When an indexing head works with collets, its chuck thread lies bare to chips and coolant. Please design the cap that covers it. The operator puts it on and takes it off by hand, without tools, and it turns with the spindle at up to 50 rpm. It carries no cutting load.

Measured forward from the spindle's 71 mm collar, the nose is 29.4 mm long with a 2 3/16-10 thread (55.56 x 2.54 mm). The first 4 mm is a land of 55.56 mm, followed by a relief 5 mm wide and 52 mm across. The collet's mouth, 37.3 mm, opens in the front face and must stay free; the cap may not stand ahead of that face. A fixed cover, 106 mm across, ends 1 mm behind the collar's face.

Quantity: 1,200 a year.

Hand torque is the only load, so ease of turning decides the material: free-cutting steel bar, blackened.

The cap is an open ring 29 mm long. Seated on the collar, it ends 0.4 mm behind the nose's face, so collet and work stay clear. Its thread is 20 mm long, nearly eight turns. Behind it the bore opens to 57.5 mm for 6 mm. That clears the 4 mm land beside the collar, so the cap can seat squarely. The same bore over the front 3 mm keeps the thread's end back from the edge, where a knock would burr it.

For the fingers there is a knurled band, 74 mm across and 13 mm wide, at the collar end. It overhangs the collar by 1.5 mm all round but still runs 1 mm clear of the fixed cover. Ahead of it the outside drops to 69 mm, leaving 6.7 mm of wall over the thread.

The part in CadQuery (millimetres):

```python
"""Nose cap."""

import cadquery as cq

NOSE_THREAD_D = 55.56  # 2 3/16-10 chuck nose
CAP_D, CAP_L, KNURL_D, KNURL_L = 69, 29, 74, 13

cap = (
    cq.Workplane("XY")
    .circle(KNURL_D / 2)
    .extrude(KNURL_L)
    .edges("%CIRCLE")
    .chamfer(0.8)
    .faces(">Z")
    .workplane()
    .circle(CAP_D / 2)
    .extrude(CAP_L - KNURL_L)
    .faces(">Z")
    .edges()
    .chamfer(1)
    .faces(">Z")
    .workplane()
    .cboreHole(NOSE_THREAD_D, 57.5, 3)
    .faces("<Z")
    .workplane()
    .circle(57.5 / 2)
    .cutBlind(-6)
)

result = cap
```
